Wind the armature of a rotating exciter: three phases in star, eight poles, 1,500 rpm. Each phase gives 18 A at about 42 V.

The iron stack is 40 long and 170 outside, with 24 slots 7.4 wide between radius 62 and 82 and mouths of 2.5. The slots are coated with epoxy, 0.25 thick. The whole rotor is varnished later, and varnish must get into the slots.

The fixed poles stand round the stack and are as long as it. They leave a bore of 171.6, which passes over one end of the winding at assembly. A disc with diodes stands 20 from one face of the stack; on the other side 50 is free. Two leads pass inside, along the shaft, and reach out to radius 46.

One per set, 400 a year.

Copper wire, class H enamel, is laid into the slots and varnished in place. I use 21 conductors a slot, each of two 1.25 wires. With eight slots a phase that makes 84 turns, and 18 A in 2.45 mm² is 7.3 A/mm².

In each slot the bundle is 17.6 x 6.2. It is pulled against one flank and drawn on the bare iron there, with 1.2 on the other three sides for the epoxy and for varnish to run in. That flank's own epoxy holds the real bundle 0.25 off, which leaves 0.95 on the opposite side.

The end turns are formed into a ring at each end, 15 long and 3 clear of the iron. Their outside is 166 over their bands, below the armature's own 170, so they clear the poles by 2.8. Their bore of 116 clears the leads by 12. Overall the winding is 76 long and stands 18 out of each face, which leaves 2 to the diode disc. That gap is tight, so the ring must be pressed to size before varnishing.

Varnish alone would not hold the wires in. At 1,500 rpm the outer ones pull outward with about 200 times their weight, and a mouth of 2.5 would let a 1.25 wire out against the poles. So a strip of glass laminate lies under each mouth, 0.5 thick, 5 wide and 44 long, slid in before the end turns are formed. It is drawn pressed 0.1 into the bundle, which leaves 0.55 between it and the epoxy. Varnish still runs in past its edges.

Round each ring goes a band of resin-glass tape, 10 wide and 1 thick. It is wound on once the ring is pressed to size, and cures with the varnish. The wires under it are formed to 164, which keeps the band within the 166.

The part in CadQuery (millimetres):

```python
"""Exciter winding. Pulled against one flank of each slot, with room on the other three sides. A strip under each mouth keeps the wires in."""

import cadquery as cq

EXCITER_L = 40
EXCITER_SLOTS = 24
EXCITER_SLOT_W, EXCITER_SLOT_R = 7.4, (62, 82)
WINDING_ROOM = 1.2  # between the exciter's windings and its iron: epoxy coat, strip and varnish fill it
STRIP, STRIP_SINK = (0.5, 5, 44), 0.1  # glass laminate under a slot's mouth: thickness, width, length; and how far it presses into the bundle


def ring(bore, outside, span):
    return (
        cq.Workplane("XY", origin=(0, 0, span[0]))
        .circle(outside / 2)
        .circle(bore / 2)
        .extrude(span[1] - span[0])
    )


def exciter_slot(start, length, room=0):
    floor, roof = EXCITER_SLOT_R
    return (
        cq.Workplane("XY", origin=((floor + roof) / 2, room / 2, start))
        .rect(roof - floor - 2 * room, EXCITER_SLOT_W - room)
        .extrude(length)
        .edges("|Z")
        .fillet(1.5)
    )


count = EXCITER_SLOTS
length = EXCITER_L
overhang = 3
ends = (116, 166, 15)  # bore, outside over the band of glass tape, length

strip_r = EXCITER_SLOT_R[1] - WINDING_ROOM - STRIP_SINK + STRIP[0] / 2
strip = cq.Workplane("XY", origin=(strip_r, 0, length / 2)).box(*STRIP)
conductor = exciter_slot(-overhang - 5, length + 2 * overhang + 10, WINDING_ROOM).union(strip).val()
conductors = (
    cq.Workplane("XY")
    .polarArray(0, 0, 360, count)
    .eachpoint(lambda loc: conductor.moved(loc))
)

lower = ring(ends[0], ends[1], (-overhang - ends[2], -overhang)).faces("<Z").edges().fillet(ends[2] / 3)
upper = (
    ring(ends[0], ends[1], (length + overhang, length + overhang + ends[2]))
    .faces(">Z")
    .edges()
    .fillet(ends[2] / 3)
)

result = lower.union(conductors).union(upper)
```
